Above the top row of batteries on each side of a cabinet, a bar must carry the clamp that holds the row down. It spans a gap of 666 mm between a front post and a rear wall, whose inner faces both lie 100.5 mm from the cabinet's centre line; there is room for 16 mm of lap at the rear and 12 mm at the front. The clamp sits against the bar's outer face, also at 100.5 mm. Taking the top of the rear wall as datum, its three M4 screws lie 23 mm down, one at mid-gap and one 240 mm to each side, and each pushes the bar upward with 55 N. The battery tops are 41 mm down and the roof is 3.8 mm up. We build 600 cabinets a year, so 1,200 bars, for dry indoor use.

Three loads of 55 N over 666 mm give 14.3 Nm at the middle. An angle with a 30 mm leg and a 20 mm flange, 2 mm thick, sees about 41 MPa there with the screw hole taken out, which DC01 carries easily.

The leg hangs down so that its outer face takes the clamp, and it ends 11 mm above the batteries, leaving room to slide them out. The flange points inward along the top, clear of the clamp.

The screws go into M4 collars drawn inward from the sheet and tapped, so the outer face stays flat and no loose nuts are needed. At 688 mm long the bar laps post and wall by 11 mm each, enough for short fillet welds. It is punched, bent once, welded in and only then zinc-plated, together with the frame, since welding over zinc gives fumes and porous welds.

CAD program (FreeCAD, mm):

```python
"""Header. Angle from the front post to the rear wall; it carries the top row's clamp. x = 0 is its outer face, y = 0 mid-gap, z = 0 the top of the rear wall."""

import math

import FreeCAD as App
import Part
from FreeCAD import Vector

DECK_T = 2
COLLAR_H = 1.3  # drawn and tapped collars
HEADER_L, HEADER_W = 688, 20
TIER_PITCH = 192
SHELF_FLANGE = 30
HOLD_SCREW_YS = (-240, 0, 240)
HOLD_SCREW_RISE = 169
RIGHT = Vector(1, 0, 0)
BACK = Vector(0, 1, 0)


def bent(width, height, t, y):
    """The section of a folded sheet: its outer faces meet at x = 0, z = 0, the metal lies inside them."""
    def at(x, z):
        return Vector(x, y, z)

    def bend(radius):
        return -2 * t + radius * math.sqrt(0.5)

    outer, inner = bend(2 * t), bend(t)
    edges = [
        Part.LineSegment(at(0, -height), at(0, -2 * t)),
        Part.Arc(at(0, -2 * t), at(outer, outer), at(-2 * t, 0)),
        Part.LineSegment(at(-2 * t, 0), at(-width, 0)),
        Part.LineSegment(at(-width, 0), at(-width, -t)),
        Part.LineSegment(at(-width, -t), at(-2 * t, -t)),
        Part.Arc(at(-2 * t, -t), at(inner, inner), at(-t, -2 * t)),
        Part.LineSegment(at(-t, -2 * t), at(-t, -height)),
        Part.LineSegment(at(-t, -height), at(0, -height)),
    ]
    return Part.Face(Part.Wire([edge.toShape() for edge in edges]))


def tapped_collars(shape, places, d, t):
    """Collars drawn away from the face that the places lie on, and tapped."""
    collars = [Part.makeCylinder((d + t) / 2, COLLAR_H, p - RIGHT * t, -RIGHT) for p in places]
    holes = [Part.makeCylinder(d / 2, t + COLLAR_H, p, -RIGHT) for p in places]
    return shape.multiFuse(collars).removeSplitter().cut(Part.makeCompound(holes))


header = bent(HEADER_W, SHELF_FLANGE, DECK_T, -HEADER_L / 2).extrude(BACK * HEADER_L)
header = tapped_collars(header, [Vector(0, y, HOLD_SCREW_RISE - TIER_PITCH) for y in HOLD_SCREW_YS], 4, DECK_T)

result = header
Part.show(result)
```
